- Purpose: keep fingers out of the rack and pinion under the travelling end carriage of a stone saw.
- The carriage's two side plates straddle a fixed oil trough. The open slot between plate and trough is 45 wide on the inner side and 40 on the outer side. One piece should serve both.
- It joins the plate's inner face, just above the lower edge, and fits between two end walls 876 apart.
- The trough slides past lengthwise and must never be touched. Leave at least 4 and at most 8: a finger that gets through on the inner side has only about 70 to go, up and over the trough's wall, to the pinion.
- Someone may lean on its free edge with 200 N.
- Slurry and oil drip on it.
- 240 a year.

A flat strip that closes most of the slot is all this guard needs to be. At 35 wide it leaves 5 on the outer side, which is inside the allowed 4 to 8. On the inner side the same strip would leave 10, which is 2 too wide: ISO 13857 wants 80 between a long slot of 10 and the danger, and here there are about 70. So the two inner strips are 40 wide, which leaves 5 there too. One size can't serve all four places, as the inner side needs at least 37 and the outer side takes at most 36. The wish for one piece on both sides is therefore not met: there are two widths, 120 a year of each. The model is the inner strip; the outer one differs only in its width.

It is S235 flat bar, 40 × 6 for the inner side and 35 × 6 for the outer side, sawn to 876 so that it fills the space between the end walls. It has no holes, because it is welded to the side plate and must not come off when someone is in a hurry.

With 200 N on the free edge, spread over 100 mm of length, the 6 mm thickness sees about 13 MPa at 40 wide, and 12 MPa at 35. The edge gives by only about 0.01 mm, so the strip stays clear of the trough when it is leaned on.

The model, in FreeCAD:

```python
"""Skirt for the inner side."""

import FreeCAD as App
import Part
from FreeCAD import Vector

END_L = 900
END_T = 12
SKIRT_W, SKIRT_T = 40, 6  # keep fingers from the pinion; for the outer side SKIRT_W is 35

SIDE_L = END_L - 2 * END_T

skirt = Part.makeBox(SKIRT_W, SIDE_L, SKIRT_T, Vector(0, -SIDE_L / 2, 0))

result = skirt
Part.show(result)
```
